- Job: main half of a current transformer's housing; it holds the coil and terminals during assembly and insulates them from a 720 V conductor (3 kV test).
- Datum: seam z = 0, window axis x = y = 0, mounting plate x = 28.2. The part extends toward +z.
- Conductors: bars 20 x 5, 15 x 10, 12 x 12 (long side along y), cable to 17.5 mm.
- Coil: bore 28, outside 44, end at z = 28.6, plus 1.1 mm of foam.
- Terminals: two strips 12.4 x 2 mm, wire faces x = -33.8, y = ±16, ending at z = 23.75. M4 screws at z = 19, 8.3 mm heads, driven from -x, captive after 4.2 mm, with clamp plates 10.5 mm wide (y) and 8 mm long (z). On the strips' +x side stand 6 mm collars round the screws and a solder tag 5 mm wide.
- Mating half: lips 10 mm long round the window, starting 0.95 mm outside its outline, and 1.5 mm long at the rim, 0.9 mm inside it.
- Four ST2.2 x 9.5 screws, x = ±20.9, y = ±19.85, reaching 7 mm past the seam.
- Foot tongues: 15 x 1.2 x 11 mm, y = ±15.3, 2.5 mm above the plate.
- 4 mm2 wires enter from +z; finger-safe, V-0.
- Sealing cover: two grooves in the -x side, 1.5 mm wide and 3 mm deep, y = ±7.6, over the full depth; two catches 1.3 mm high on the +z face, at the same y, their holding edges at x = -30.8.
- Base: notch 10 mm wide and 2 mm deep at y = 0, over the full depth.
- 30,000 yearly.

Almost everything here enters along the window, so that is the way the mould opens. Window, wire funnels, foot slots and screw bores need no slides; only the two 7 mm screwdriver holes do. The material is PA6 V0, injection moulded, with 1.8 mm walls and 0.6 degrees of draft.

The depth, 31.5 mm, is the coil's end plus foam plus wall. Round the window a 0.7 mm skirt stands inside the mating lip; beyond the lip the tube thickens to 2 mm, and two ribs on it centre the coil.

Long grooves run almost to the seam and hold the terminal strips by their edges, so they stand up while the housing is closed. Ribs round each screwdriver hole catch the 8.3 mm head.

The shell screws' heads sit 2.5 mm from the seam, at the bottom of 4.9 mm bores, which leaves 7 mm of a 9.5 mm screw for the other half. Each funnel narrows to 3.5 x 10 mm, enough for the stripped wire and too little for a finger.

CAD program (CadQuery, mm):

```python
"""Deep shell, with the seam at z = 0. Here x = 0 is the middle of the housing's height, so the window axis, the brief's x = 0, lies at x = 9.3."""

from math import copysign, radians, sin, tan
import cadquery as cq

HEIGHT, WIDTH = 75, 49
DEEP, SHALLOW = 31.5, 17
TOP_X, BASE_X = -HEIGHT / 2, HEIGHT / 2
CORNER_R, EDGE_R = 2, 1.5
FLANK_R, FLANK_END, FLANK_RAMP, FLANK_RISE = 3, 32, 1.5, 0.7  # the long edges are rounder between the corners
DRAFT = 0.6
SEAM_GAP = 0.15  # the bosses meet first, which leaves a fine line round the housing
WALL, TUBE_WALL, RIB, ROOM_R, ROOT_R = 1.8, 2, 1.2, 1.4, 0.3
PLAY = 0.2  # on each side of the core and the terminals, and over the lips
SKIRT, RIM_LAP, TUBE_LAP = 0.7, 1.5, 10  # lips on the shallow shell lap the deep one's skirts, for creepage
WINDOW_X, CABLE_D, MOUTH_R = 9.3, 18, 0.4
BAR_STEPS = [(7.5, 22), (11.5, 16.5), (14.5, 12.5)]  # along x, along y
STEPS_D = 20.2  # the circle round the two small steps
DOVETAIL_X, DOVETAIL_W, DOVETAIL_H, DOVETAIL_ANGLE = -9.5, 13, 4, 60
GROOVE_Y, GROOVE_W, GROOVE_DEPTH = 7.6, 1.5, 3
CATCH_X, CATCH_L, CATCH_TOP, CATCH_W, CATCH_H = -21.5, 4.8, 2, 2, 1.3
NOTCH_W, NOTCH_DEPTH = 10, 2
BOSS_PITCH, BORE_D = (41.8, 39.7), 4.9
BOSS_D, SEAT, CLEAR_D = 7, 2.5, 2.5
PILOT_L = 8
POLE_Y, FUNNEL_X, FUNNEL_ANGLE = 16, -27.2, 13
FUNNEL_H, FUNNEL_W, FUNNEL_L = 9.2, 10.2, 5
THROAT_H, THROAT_W, RAMP_L, THROAT_IN = 3.5, 10, 1.5, 7.5
SOCKET_L, SOCKET_W, SOCKET_TOP, SOCKET_FOOT, PARTITION_Y = SHALLOW, 15, -33.8, -20.8, 8.5
CHAMBER_W, CHANNEL_W, LEDGE, LEAD_IN = 11, 7.5, 1.7, 0.8
SCREW_IN, ACCESS_D = 12.5, 7  # holes in the top for a PH2 screwdriver, from the window face
STOP_X, STOP_PITCH = -33.6, 4.4  # two ribs round each hole stop the screw's head while its thread is still full
STRIP_X = -24.5  # its face lies just under the throat, so that no wire catches on its end
STRIP_T = 2
STRIP_W = 12.4
FOOT_Y = 15.3
FOOT_W = 15
FOOT_T = 1.2
OFFSET = 2.5
OFFSET_ANGLE = 55
FLARE = 1.6
TONGUE_L, GRIP, GRIP_PITCH = 11, 0.1, 6  # ribs in the slot hold the tongue by friction, so that it can be replugged by hand
TONGUE_X = BASE_X - OFFSET - FOOT_T
CENTRING_D, CENTRING_NOSE = 27.2, 5  # two ribs and the corners of the tube centre the coil
SIDES = (-1, 1)
BOSSES = [(WINDOW_X + i * BOSS_PITCH[0] / 2, j * BOSS_PITCH[1] / 2) for i in SIDES for j in SIDES]


def drafted(centres, length, width, z, height, angle=DRAFT):
    """Rectangles at z, drawn up or down by height; they widen on the way by angle."""
    grow = 2 * abs(height) * tan(radians(angle))
    prism = (
        cq.Workplane("XY", origin=(0, 0, z))
        .rect(length, width)
        .workplane(offset=height)
        .rect(length + grow, width + grow)
        .loft()
    )
    prisms = cq.Workplane("XY")
    for x, y in centres:
        prisms = prisms.union(prism.translate((x, y, 0)))
    return prisms


def outline(inset, radius, height, taper=DRAFT):
    """A rounded block on the seam, which narrows upward."""
    sketch = cq.Sketch().rect(HEIGHT - 2 * inset, WIDTH - 2 * inset).vertices().fillet(radius)
    return cq.Workplane("XY").placeSketch(sketch).extrude(height, taper=taper)


def dovetail(grow=0):
    """The corners of the dovetail, with its sides moved out by grow."""
    angle = radians(DOVETAIL_ANGLE)
    x0, x1 = -grow, DOVETAIL_H + grow
    y0, y1 = [DOVETAIL_W / 2 + grow / sin(angle) - x / tan(angle) for x in (x0, x1)]
    left = WINDOW_X + DOVETAIL_X
    return [(left + x0, -y0), (left + x1, -y1), (left + x1, y1), (left + x0, y0)]


def round_core(d, z, height):
    """The round part of window and tube; its seam lies within the bar."""
    return (
        cq.Workplane("XY", origin=(WINDOW_X, 0, z))
        .circle(d / 2)
        .extrude(height, taper=-DRAFT)
        .rotate((WINDOW_X, 0, 0), (WINDOW_X, 0, 1), 90)
    )


def window(depth):
    core = round_core(CABLE_D, 0, depth).union(drafted([(WINDOW_X, 0)], *BAR_STEPS[0], 0, depth))
    for along, across in BAR_STEPS[1:]:
        core = core.union(drafted([(WINDOW_X + along / 4, 0)], along / 2, across, 0, depth))
    wedge = (
        cq.Workplane("XY")
        .polyline(dovetail())
        .close()
        .workplane(offset=depth)
        .polyline(dovetail(depth * tan(radians(DRAFT))))
        .close()
        .loft()
    )
    return core.union(wedge)


def tube(wall, z, height):
    """The tube round the window."""
    bar = (
        cq.Workplane("XY", origin=(WINDOW_X, 0, z))
        .rect(*BAR_STEPS[0])
        .offset2D(wall)
        .extrude(height, taper=-DRAFT)
    )
    wedge = (
        cq.Workplane("XY", origin=(0, 0, z))
        .polyline(dovetail())
        .close()
        .offset2D(wall)
        .extrude(height, taper=-DRAFT)
    )
    return round_core(STEPS_D + 2 * wall, z, height).union(bar).union(wedge)


def recesses(depth, grow=0):
    """Cover grooves and base notch, or the walls behind them."""
    grooves = [(TOP_X, side * GROOVE_Y) for side in SIDES]
    return drafted(grooves, 2 * (GROOVE_DEPTH + grow), GROOVE_W + 2 * grow, 0, depth).union(
        drafted([(BASE_X, 0)], 2 * (NOTCH_DEPTH + grow), NOTCH_W + 2 * grow, 0, depth)
    )


def partitions(depth):
    """The walls behind the recesses, and those that part the two poles."""
    centres = [((TOP_X + SOCKET_FOOT) / 2, side * PARTITION_Y) for side in SIDES]
    return recesses(depth, RIB).union(drafted(centres, SOCKET_FOOT - TOP_X, RIB, 0, depth))


def screw_holes(d, z, height, taper):
    return cq.Workplane("XY", origin=(0, 0, z)).pushPoints(BOSSES).circle(d / 2).extrude(height, taper=taper)


def bosses(d, height):
    """The screw bosses, run into the side walls."""
    return (
        cq.Workplane("XY")
        .pushPoints([(x, y + copysign(d / 2, y)) for x, y in BOSSES])
        .slot2D(2 * d, d, 90)
        .extrude(height, taper=-DRAFT)
    )


def at_poles(x0, x1, width, pitch=None):
    """Centres, length and width of a rectangle from x0 to x1 on each pole, or a pair of them."""
    shifts = (-pitch / 2, pitch / 2) if pitch else (0,)
    return [((x0 + x1) / 2, side * POLE_Y + shift) for side in SIDES for shift in shifts], x1 - x0, width


def skin(depth, bore_floor):
    """A shell's outside, with all that is sunk into it from the window face."""
    body = outline(0, CORNER_R, depth).faces(">Z").edges().fillet(EDGE_R)

    flank_y = WIDTH / 2 - (depth - FLANK_R) * tan(radians(DRAFT)) - FLANK_R
    r, end = FLANK_R + 0.02, FLANK_END + FLANK_RAMP  # the round runs out into face and side
    flank = (
        cq.Workplane("XY", origin=(0, flank_y, depth - FLANK_R))
        .polyline([(-FLANK_END, r), (FLANK_END, r), (end, r + FLANK_RISE), (end, 2 * r), (-end, 2 * r), (-end, r + FLANK_RISE)])
        .close()
        .revolve(90, (0, 0, 0), (1, 0, 0))
    )
    body = body.cut(flank).cut(flank.mirror("XZ"))

    body = body.cut(window(depth))
    body = body.newObject(body.faces(">Z").val().innerWires()[0].Edges()).fillet(MOUTH_R)
    body = body.cut(recesses(depth))
    body = body.cut(screw_holes(BORE_D, bore_floor, depth, -DRAFT))

    funnels = at_poles(FUNNEL_X - FUNNEL_H / 2, FUNNEL_X + FUNNEL_H / 2, FUNNEL_W)
    throats = at_poles(STRIP_X - PLAY - THROAT_H, STRIP_X - PLAY, THROAT_W)
    body = body.cut(drafted(*funnels, depth - FUNNEL_L, FUNNEL_L + 1, FUNNEL_ANGLE))
    for side in SIDES:
        ramp = (
            cq.Workplane("XY", origin=(FUNNEL_X, side * POLE_Y, depth - FUNNEL_L))
            .rect(FUNNEL_H, FUNNEL_W)
            .workplane(offset=-RAMP_L)
            .center(STRIP_X - PLAY - THROAT_H / 2 - FUNNEL_X, 0)
            .rect(THROAT_H, THROAT_W)
            .loft()
        )
        body = body.cut(ramp)
    body = body.cut(drafted(*throats, depth - THROAT_IN, THROAT_IN - FUNNEL_L - RAMP_L, 0))

    # the foot slots are narrower at the grip ribs
    slot_x = TONGUE_X + FOOT_T / 2
    end_l, end_y = (FOOT_W - GRIP_PITCH - RIB) / 2, (FOOT_W + GRIP_PITCH + RIB) / 4
    for side in SIDES:
        y = side * FOOT_Y
        foot_slot = (
            drafted([(slot_x, y)], FOOT_T - 2 * GRIP, FOOT_W, depth - TONGUE_L, TONGUE_L)
            .union(drafted([(slot_x, y)], FOOT_T, GRIP_PITCH - RIB, depth - TONGUE_L, TONGUE_L))
            .union(drafted([(slot_x, y - end_y), (slot_x, y + end_y)], FOOT_T, end_l, depth - TONGUE_L, TONGUE_L))
        )
        flare = (  # flared for the foot's offset
            cq.Workplane("XZ", origin=(slot_x, y, depth))
            .polyline([(0, 0), (0, -FLARE), (FLARE * tan(radians(OFFSET_ANGLE)), 0)])
            .close()
            .extrude((FOOT_W + PLAY) / 2, both=True)
        )
        body = body.cut(foot_slot).cut(flare)

    for side in SIDES:
        catch = (
            cq.Workplane("XZ", origin=(CATCH_X, side * GROOVE_Y, depth))
            .polyline([(0, 0), (0, CATCH_H), (-CATCH_TOP, CATCH_H), (-CATCH_L, 0)])
            .close()
            .extrude(CATCH_W / 2, both=True)
        )
        body = body.union(catch)
    return body.edges("|Y").edges(">Z").fillet(MOUTH_R)


def centring_ribs(z, height):
    """They rise from the tube at z, with sloping noses."""
    ribs = drafted([(WINDOW_X, 0)], CENTRING_D, RIB, z, height)
    start = CENTRING_D / 2 - CENTRING_NOSE / 2
    run = CENTRING_NOSE / 2 + CENTRING_NOSE * tan(radians(DRAFT))
    for side in SIDES:
        nose = (
            cq.Workplane("XZ", origin=(WINDOW_X, 0, z))
            .polyline([(side * start, 0), (side * (start + 2 * run), 2 * CENTRING_NOSE), (side * (start + 2 * run), 0)])
            .close()
            .extrude(2 * RIB, both=True)
        )
        ribs = ribs.cut(nose)
    return ribs


def room(depth):
    """The shell's inside, open toward the seam. It is rebated and seats the screw heads."""
    rim, shoulder = RIM_LAP + PLAY, TUBE_LAP + PLAY
    hollow = outline(WALL, CORNER_R, depth - WALL).faces(">Z").edges().fillet(ROOM_R)
    hollow = hollow.cut(drafted(*at_poles(SOCKET_TOP, STRIP_X, SOCKET_W), depth - SOCKET_L, SOCKET_L))
    hollow = hollow.cut(drafted(*at_poles(STRIP_X - LEDGE, SOCKET_FOOT, SOCKET_W), 0, depth))  # the grooves run on to the seam
    hollow = hollow.union(outline(SKIRT, CORNER_R - SKIRT, rim))
    hollow = hollow.cut(tube(SKIRT, 0, TUBE_LAP + 1))
    hollow = hollow.cut(tube(TUBE_WALL, shoulder, depth))
    hollow = hollow.newObject(hollow.faces(">Z").val().innerWires()[0].Edges()).fillet(ROOT_R)
    hollow = hollow.cut(centring_ribs(shoulder, depth))
    hollow = hollow.cut(bosses(BOSS_D, depth))
    hollow = hollow.cut(partitions(depth))

    foot_box_l = OFFSET + FOOT_T + RIB
    foot_boxes = [(TONGUE_X - RIB + foot_box_l / 2, side * FOOT_Y) for side in SIDES]
    hollow = hollow.cut(drafted(foot_boxes, foot_box_l, FOOT_W + 3 * RIB, depth - TONGUE_L - WALL, depth))

    for seats in (
        at_poles(SOCKET_TOP - 1, STRIP_X, CHAMBER_W),
        at_poles(STRIP_X - PLAY / 2, STRIP_X + STRIP_T + PLAY / 2, STRIP_W + 2 * PLAY),
        at_poles(STRIP_X, SOCKET_FOOT + 1, CHANNEL_W),
    ):
        hollow = hollow.union(drafted(*seats, depth - THROAT_IN, THROAT_IN - depth))
    mouth = (STRIP_T + PLAY + 2 * LEAD_IN) / 2
    mouth_top = mouth - 2 * LEAD_IN / tan(radians(60))
    for side in SIDES:  # the grooves' flared mouths
        hollow = hollow.union(
            cq.Workplane("XZ", origin=(STRIP_X + STRIP_T / 2, side * POLE_Y, rim))
            .polyline([(-mouth, 0), (mouth, 0), (mouth_top, 2 * LEAD_IN), (-mouth_top, 2 * LEAD_IN)])
            .close()
            .extrude(STRIP_W / 2 + PLAY, both=True)
        )
    hollow = hollow.cut(drafted(*at_poles(TOP_X, STOP_X, RIB, STOP_PITCH), depth - SOCKET_L, SOCKET_L))

    return hollow.union(screw_holes(CLEAR_D, 0, PILOT_L, DRAFT))


def access(depth):
    """The two screwdriver holes through the top wall and its stop ribs."""
    return (
        cq.Workplane("YZ", origin=(TOP_X, 0, 0))
        .pushPoints([(side * POLE_Y, depth - SCREW_IN) for side in SIDES])
        .circle(ACCESS_D / 2)
        .extrude(STOP_X - TOP_X + 0.5)
    )


seam = (
    cq.Workplane("XY")
    .rect(2 * HEIGHT, 2 * WIDTH)
    .extrude(SEAM_GAP)
    .cut(outline(SKIRT + PLAY, CORNER_R - SKIRT, SEAM_GAP, taper=0))
)

result = skin(DEEP, SEAT).cut(room(DEEP)).cut(access(DEEP)).cut(seam)
```
